This is the rotating piece that turns liquid into drops on a spraying drone. It takes up to 5 L/min of water-like liquid and throws it off evenly all round at 12,000 rpm.

The motor is bought and rated for 0.12 N m. Measure from its end face, along the shaft:
- The shaft is 8 mm across and ends 9 mm out. Over its last 7 mm it has a flat, 3 mm from the axis.
- An M3 thread in the shaft's end takes a retaining screw.
- Liquid leaves a 4 mm hole in the end face, 13 mm off the axis, and must land on the piece.

At work, nothing else is near it. For transport it folds up under the drone's arm, a 40 mm tube that then lies parallel to the shaft, its surface 34 mm from the shaft's axis. Farm chemicals wet it constantly, and it should be cheap to replace when worn. Two per aircraft make 600 a year, plus spares.

Torque sets the diameter. Bringing 5 L/min up to rim speed at 12,000 rpm takes 0.083 kg/s × 1,257 rad/s × r². At 60 mm across that is 0.094 N m. At 70 mm it would be 0.128, more than the motor's 0.12. Folded up, the 60 mm disc clears the arm tube by 34 − 30 = 4 mm; one of 70 mm would hit it.

The disc is a shallow bowl, 10 mm high, open toward the motor. Liquid lands between the hub and the sloping wall, spreads into a film and climbs outward. Near the rim, 36 small teeth break the film into drops.

The hub has a bore with a flat, 7 mm deep, so the shaft drives it positively; the M3 screw only holds it on. The rim runs at 38 m/s, which stresses nylon by only about 1.4 MPa.

I print it from PA12 powder. The fine teeth and the D-shaped bore come without a mould, and 600 a year fit easily among other printed pieces.

The part in build123d (millimetres):

```python
"""Spray disc. A shallow bowl, open toward the motor, with a ring of teeth that break the film into drops.

z = 0 is the hub's face, 2 mm out from the motor's end face; z points away from the motor.
"""

from build123d import *

DISC_D = 60
DISC_H = 10
DOWN = (Align.CENTER, Align.CENTER, Align.MAX)


def outline(points):
    """A face through corners (x, y) or (x, y, radius)."""
    face = Face(Wire.make_polygon([p[:2] for p in points]))
    face = face if face.normal_at().Z > 0 else -face
    for x, y, r in (p for p in points if len(p) > 2):
        face = face.fillet_2d(r, [face.vertices().sort_by_distance((x, y, 0))[0]])
    return face


def spun(profile):
    """Revolves corners (r, z) about z."""
    revolve(Plane.XZ * outline(profile), Axis.Z)


r = DISC_D / 2
with BuildPart() as disc:
    spun([(0, 0), (6.5, 0), (6.5, DISC_H - 2.5), (18, DISC_H - 2.5), (r - 4, 3), (r, 3), (r, 5), (r - 3, 5), (19, DISC_H), (0, DISC_H)])
    with Locations((0, 0, 3)):
        with PolarLocations(r - 2, 36):
            Box(3, 1.5, 3, align=DOWN)
    with BuildSketch():
        Circle(4.1)
        with Locations((5.1, 0)):
            Rectangle(4, 10, mode=Mode.SUBTRACT)
    extrude(amount=7, mode=Mode.SUBTRACT)
    Hole(3.4 / 2)

result = disc.part
```
